Between a steering servo and the 8 mm upright pin that turns a rover's wheel, a part is needed that passes 0.8 N m and also hangs the leg, 0.4 kg, from the pin's upper bearing when the wheel leaves the ground. Heights are from the top of that bearing's inner ring, 10.8 mm across: a 0.5 mm shim lies on it and 0.1 mm of end play is wanted above; a fixed deck with an 18.1 mm hole reaches up to 1.9 mm; the pin has a 3 mm cross hole at 7 mm and ends at 11.5; and the servo's 20 mm round horn has its underside at 12 mm, with two M2 screws 7.5 mm from the axis that reach 3.5 mm down. A post stands 11.5 mm from the axis; four corners are built a year, for use in dust.

Two jobs meet here: turning the pin, and resting on the bearing without touching anything fixed. The lower end is therefore a 10.4 mm land that bears on the shim and inner ring alone. It stays narrow up to 2.5 mm, where the body widens to 20 mm and clears the deck by 0.6 mm.

The body matches the horn's diameter and keeps 1.5 mm from the post. Its top face lies at 12 mm, and its 8.02 mm bore slides over the pin.

A 3 mm spring pin goes right through both. At 0.8 N m each side carries 0.8/0.008 = 100 N, and the same pin holds the hanging leg. The M2 threads lie at right angles to it, so their drill holes miss it. Turned 6061 is strong enough for these forces and light. Bore and land are made in one chucking, so the land seats squarely.

The part in CadQuery (millimetres):

```python
"""Coupler. z runs up from the wheel's axle; the top of the bearing's inner ring is at z = 113.5."""

import cadquery as cq

TAP_DRILL = {2: 1.6, 3: 2.5, 4: 3.3, 5: 4.2}
PITCH = {2: 0.4, 3: 0.5, 4: 0.7, 5: 0.8}
HORN_THREAD = 3.5
F688_BORE = 8
F688_LIP = 1.1
F688_LAND = 10.4
LINK = 25.4  # height of the steering head, which holds the bearing and carries the deck
HEAD_Z = 87
KINGPIN_PLAY = 0.1  # end play: the shim under the coupler is picked for it from 0.1 to 1, with a feeler and a loose pin
COUPLER_D, COUPLER_BORE, COUPLER_BODY, COUPLER_TOP, COUPLER_PIN_AT = 20, F688_BORE + 0.02, 116, 125.5, 120.5
HORN_SCREW_R = 7.5
HEAD_TOP = HEAD_Z + LINK
GEAR_PIN = 3
SHIM_T = 0.5


def thread_depths(m, engaged):
    """Depths of the full thread and of the tap drill under a screw that enters so far."""
    return engaged + 2 * PITCH[m], engaged + 4 * PITCH[m]


COUPLER_LAND = HEAD_TOP + F688_LIP + SHIM_T + KINGPIN_PLAY
HORN_SCREWS = [(0, -HORN_SCREW_R), (0, HORN_SCREW_R)]

thread, drill = thread_depths(2, HORN_THREAD)
gear_pin = (
    cq.Workplane("YZ", origin=(0, 0, COUPLER_PIN_AT))
    .circle(GEAR_PIN / 2)
    .extrude(COUPLER_D, both=True)
)

coupler = (
    cq.Workplane("XY", origin=(0, 0, COUPLER_LAND))
    .circle(F688_LAND / 2)
    .extrude(COUPLER_BODY - COUPLER_LAND)
    .faces(">Z")
    .workplane()
    .circle(COUPLER_D / 2)
    .extrude(COUPLER_TOP - COUPLER_BODY)
    .faces(">Z")
    .workplane()
    .hole(COUPLER_BORE)
    .pushPoints(HORN_SCREWS)
    .hole(2, thread)
    .pushPoints(HORN_SCREWS)
    .hole(TAP_DRILL[2], drill)
    .cut(gear_pin)
)

result = coupler
```
